- Needed: 400 a year, two in each deck lift, one on each side of a ball screw.
- Job: pass the screw nut's push and pull to a swinging lever.
- Pins: 12 mm at both ends, 110 mm apart, standing out 13 mm from the faces of nut block and lever, with a circlip groove that starts 9.3 mm out.
- Bearings: dry composite bushes 12 x 14 x 9, with a 20 mm flange 1 mm thick toward those faces.
- Load: 1.6 kN of pull when lifting; 4.5 kN of pull or push against the hard stops.
- Motion: swings about 4 degrees from level. The lever turns 30 degrees to each side of plumb and its pin turns with it, 60 degrees in a full stroke of 3 s.
- No lubrication in service; indoors.

Pins and bushes settle the plate's thickness: a 9 mm bush with its 1 mm flange fills 8 mm, and the circlip then sits just outside. So the link is a flat bar of 8 mm S355, laser-cut, with only the two 14 mm seats reamed for the bushes.

Its body is 18 mm wide. At 4.5 kN that carries 4,500 / (18 x 8) = 31 MPa. The eyes have a radius of 13 mm, which leaves 6 mm beside each seat and 47 MPa across the hole, the highest plain tension in the part. In push a bar this short yields before it buckles: its body would yield at 18 x 8 x 355 = 51 kN, while Euler's formula gives about 130 kN. Both are far above the load.

The bushes see 4,500 / (12 x 9) = 42 MPa at worst and 15 MPa in normal lifting. The one at the nut block hardly turns, but in the other the lever's pin turns 60 degrees a stroke: 6.3 mm of rubbing in 3 s, or about 2 mm/s. At 15 MPa that makes 0.03 MPa m/s, far under the 1 MPa m/s and more that such a lining bears dry, so it suits both ends. The plate is tumbled to take off the cut's burr and zinc-plated.

The part in FreeCAD (millimetres):

```python
"""Link."""

import FreeCAD as App
import Part
from FreeCAD import Vector

UP = Vector(0, 0, 1)
EYE_R = 13
ROD_T = 8
ROD_W = 18
LINK_L = 110
PIN_D = 12


def cylinders(points, r, thickness):
    return [Part.makeCylinder(r, thickness, p, UP) for p in points]


eyes = [Vector(0, 0, 0), Vector(LINK_L, 0, 0)]

rod = Part.makeBox(LINK_L, ROD_W, ROD_T, Vector(0, -ROD_W / 2, 0))
body = rod.multiFuse(cylinders(eyes, EYE_R, ROD_T))
body = body.cut(cylinders(eyes, (PIN_D + 2) / 2, ROD_T))

result = body.removeSplitter()
Part.show(result)
```
